- One side of the fork that joins an arm's elbow shaft to its forearm.
- Datum: the elbow's axis on the fork's flat inner face; x runs along the forearm, y toward the forearm's axis, which lies at y = 46 mm.
- Shaft: a hexagon just under 24 mm across flats, 16.7 mm long from the datum face, two flats square to a line 30° from x toward y. It must slip on, then hold without play. A 29 mm cap bears at its end.
- Bridge: its end lies on the inner face from x = 101. It has M8 threads at x = 111, y = 20 and 72, and 5 mm dowels at x = 111, y = 33 and 59.
- A 3.5 mm cable leaves the shaft 6 mm outside the inner face and enters the bridge at x = 117.5, y = 46. It must be shielded from knocks on the fork's outside.
- Peak torque 120 N·m, reversing. Outdoors.
- 20 a year.

A hexagon that slips on has play, and a reversing torque would hammer it. So the hub is slit, and an M8 screw 20 mm behind the axis pinches it shut on the flats. The slit is 1.5 mm wide and runs back from the hexagon, away from the forearm, so the loaded side stays whole.

The arm is milled from 20 mm 7075 plate, with the hexagon broached. That thickness takes a 17 mm seat for the shaft's end plus a 3 mm recess for its cap. The outline is 82 mm wide. It leaves the elbow at 30° and bends to run along the forearm's axis, where screws and dowels meet the bridge.

A 10.5 mm pocket in the inner face lightens the arm and hides the cable. Grooves 10 mm wide lead into it from the shaft and out to the bridge. The outside stays closed, with a broad 12 mm bevel that glances off obstacles. The bridge's screw heads are sunk 8.5 mm, just below the flat outside; the bevel cuts into their recesses and bares one edge of each head.

CAD program (CadQuery, mm):

```python
"""Near fork arm."""

from math import cos, radians, sin, tan
import cadquery as cq

FORE_OFFSET = 46  # the forearm's axis passes above the elbow
PITCH = {2: 0.4, 2.5: 0.45, 3: 0.5, 4: 0.7, 5: 0.8, 6: 1, 8: 1.25}
CLEAR = {2: 2.4, 2.5: 2.9, 3: 3.4, 4: 4.5, 5: 5.5, 6: 6.6, 8: 9}
DOWEL_FIT = 0.02  # reamed so much under where a pin is pressed in, and over where a part slips onto it
AXLE_CAP = 29
HEXAGON = 24
BAY_CORNER = 8.5
GROOVE = 10
CHEEK_THICK = 20
FORK_DOWEL = 5
CHEEK_BOSS = 32
HEX_DEEP = 17
FORK_R, FORK_CRANK, FORK_END, FORK_CHAMFER, FORK_END_CHAMFER, FORK_KNEE = 41, 30, 122, 12, 5, 20
FORK_SCREW_AT, FORK_SCREWS, FORK_DOWELS, FORK_RIM, FORK_POCKET, FORK_POCKET_END = 111, 52, 26, 10, 10.5, 96
SLIT, PINCH_AT, PINCH_HIGH, PINCH_SEAT, PINCH_TAP = 1.5, 20, 9, 13, 19
BRIDGE_BACK = 101
BRIDGE_DUCT_AT = 117.5
SCREW_SUNK = 8.5


def polar(r, angle):
    return r * cos(radians(angle)), r * sin(radians(angle))


def fork_knees(half):
    """The lower and upper corner of the cranked outline, half wide about its middle line."""
    knee = FORE_OFFSET / tan(radians(FORK_CRANK))
    shift = half * tan(radians(FORK_CRANK / 2))
    return [(knee + shift, FORE_OFFSET - half), (knee - shift, FORE_OFFSET + half)]


def round_corners(body, points, height, r):
    """Fillet the upright edges at these points of a body that stands on XY."""
    edges = [body.edges(cq.selectors.NearestToPointSelector((x, y, height / 2))).val() for x, y in points]
    return body.newObject(edges).fillet(r)


def fork_points(apart):
    return [(FORK_SCREW_AT, FORE_OFFSET + way * apart / 2) for way in (-1, 1)]


def fork_pocket():
    """The pocket between the shaft's boss and the bridge."""
    half = FORK_R - FORK_RIM
    knees = fork_knees(half)
    x, y = polar(CHEEK_BOSS, FORK_CRANK)
    dx, dy = polar(half, FORK_CRANK + 90)
    ends = [
        (x - dx, y - dy),
        (FORK_POCKET_END, FORE_OFFSET - half),
        (FORK_POCKET_END, FORE_OFFSET + half),
        (x + dx, y + dy),
    ]
    pocket = (
        cq.Workplane("XY")
        .polyline([ends[0], knees[0], ends[1], ends[2], knees[1], ends[3]])
        .close()
        .extrude(FORK_POCKET)
    )
    pocket = round_corners(pocket, knees, FORK_POCKET, BAY_CORNER)
    return round_corners(pocket, ends, FORK_POCKET, 5.5)


def fork_plate():
    """The near arm of the fork, X along its crank; its outside looks along +Z."""
    knees = fork_knees(FORK_R)
    plate = (
        cq.Workplane("XY")
        .moveTo(*polar(FORK_R, FORK_CRANK + 90))
        .threePointArc(polar(FORK_R, FORK_CRANK + 180), polar(FORK_R, FORK_CRANK - 90))
        .lineTo(*knees[0])
        .lineTo(FORK_END, FORE_OFFSET - FORK_R)
        .lineTo(FORK_END, FORE_OFFSET + FORK_R)
        .lineTo(*knees[1])
        .close()
        .extrude(CHEEK_THICK)
    )
    plate = round_corners(plate, knees, CHEEK_THICK, FORK_KNEE)
    plate = plate.faces(">Z").edges("not(>X)").chamfer(FORK_CHAMFER)
    end_chamfer = (
        cq.Workplane("XZ")
        .polyline([
            (FORK_END + 1, CHEEK_THICK - FORK_END_CHAMFER - 1),
            (FORK_END + 1, CHEEK_THICK + 1),
            (FORK_END - FORK_END_CHAMFER - 1, CHEEK_THICK + 1),
        ])
        .close()
        .extrude(FORK_END, both=True)
    )
    plate = plate.cut(end_chamfer).cut(fork_pocket())

    # cable grooves to the shaft and to the bridge
    shaft_groove = (
        cq.Workplane("XY")
        .pushPoints([polar(CHEEK_BOSS / 2, FORK_CRANK)])
        .slot2D(CHEEK_BOSS + 2 + GROOVE, GROOVE, FORK_CRANK)
        .extrude(FORK_POCKET)
    )
    bridge_groove = (
        cq.Workplane("XY")
        .pushPoints([(BRIDGE_BACK, FORE_OFFSET)])
        .slot2D(2 * (BRIDGE_DUCT_AT - 2 - BRIDGE_BACK) + GROOVE, GROOVE)
        .extrude(FORK_POCKET)
    )
    plate = plate.cut(shaft_groove).cut(bridge_groove)

    # hexagon hole for a wheel shaft, and the recess of its cap
    shaft = cq.Workplane("XY").polygon(6, HEXAGON / cos(radians(30))).extrude(CHEEK_THICK)
    cap = (
        cq.Workplane("XY", origin=(0, 0, HEX_DEEP))
        .circle((AXLE_CAP + 0.4) / 2)
        .extrude(CHEEK_THICK - HEX_DEEP)
    )
    plate = plate.cut(shaft).cut(cap)

    plate = (
        plate.faces(">Z")
        .workplane(origin=(0, 0, CHEEK_THICK))
        .pushPoints(fork_points(FORK_SCREWS))
        .cboreHole(CLEAR[8], 14, SCREW_SUNK)
    )
    dowels = (
        cq.Workplane("XY")
        .pushPoints(fork_points(FORK_DOWELS))
        .circle((FORK_DOWEL + DOWEL_FIT) / 2)
        .extrude(7)
    )
    return plate.cut(dowels).rotate((0, 0, 0), (0, 0, 1), -FORK_CRANK)


slit = cq.Workplane("XY").box(2 * FORK_R, SLIT, 2 * CHEEK_THICK).translate((-FORK_R, 0, 0))

# the pinch screw crosses the slit, its head on the -Y side
across = cq.Workplane("XZ", origin=(-PINCH_AT, 0, PINCH_HIGH))
clearance = across.circle(CLEAR[8] / 2).extrude(FORK_R)
head = across.workplane(offset=PINCH_SEAT).circle(14 / 2).extrude(FORK_R - PINCH_SEAT)
thread = across.circle(8 / 2).extrude(-PINCH_TAP)
# blind threads, drilled two pitches deeper
drilled = across.circle((8 - PITCH[8]) / 2).extrude(-(PINCH_TAP + 2 * PITCH[8]))

result = fork_plate().cut(slit).cut(clearance).cut(head).cut(thread).cut(drilled)
```
